A robot's top disc stands on a hollow plastic neck, whose floor is screwed down to a metal plate. This part lies on that floor and spreads the screws' force.

Datum: the centre of the screw circle, on the floor's upper face.
- Four M4 screws at 86 mm radius, on the diagonals. They come from above, and the threads are in the plate below.
- The neck's floor is 3 mm thick. Its wall rises at about 97 mm inside radius.
- A person may lean on the disc with 200 N, 230 mm from the middle. The neck then pulls upward on its far side.
- A cable plug stands in the middle and is worked by hand; keep a 60 mm radius free.
- 300 a year.

When someone leans on the disc, the neck tries to turn about its near edge with 200 × (0.23 − 0.097) = 27 N m. The two far screws, about 158 mm from that edge, hold it with some 85 N each. The force is modest, but it reaches the wall through a 3 mm plastic floor, and single screw heads would leave 7 mm of that floor to bend.

So the ring reaches out to 96 mm radius, 1 mm short of the wall, and presses the floor down right where it is pulled. Inside it stops at 70 mm, which leaves 14 mm of metal inside each screw hole and room for a hand at the plug.

It is a flat piece, laser-cut from 3 mm aluminium, with four 4.5 mm holes. Inside the neck it needs no finish.

The model, in build123d:

```python
"""Neck ring."""

import math
from build123d import *

NECK_RING = (70, 96)  # radii; it clamps the neck's floor right up to the wall
DECK_T = 3
CLEAR = {3: 3.4, 4: 4.5, 5: 5.5, 6: 6.6}  # ISO 273 medium


def sin(a):
    return math.sin(math.radians(a))


def cos(a):
    return math.cos(math.radians(a))


def around(r, angles, y=0):
    return [(r * sin(a), y - r * cos(a)) for a in angles]


DIAGONAL = (45, 135, 225, 315)
NECK_HOLES = around(86, DIAGONAL)


def plate(outline, t, *holes):
    """A flat piece on z = 0; each entry of holes is a diameter and its places."""
    with BuildPart() as flat:
        with BuildSketch():
            add(outline)
            for d, places in holes:
                with Locations(*places):
                    Circle(d / 2, mode=Mode.SUBTRACT)
        extrude(amount=t)
    return flat.part


with BuildSketch() as outline:
    Circle(NECK_RING[1])
    Circle(NECK_RING[0], mode=Mode.SUBTRACT)

result = plate(outline.sketch, DECK_T, (CLEAR[4], NECK_HOLES))
```
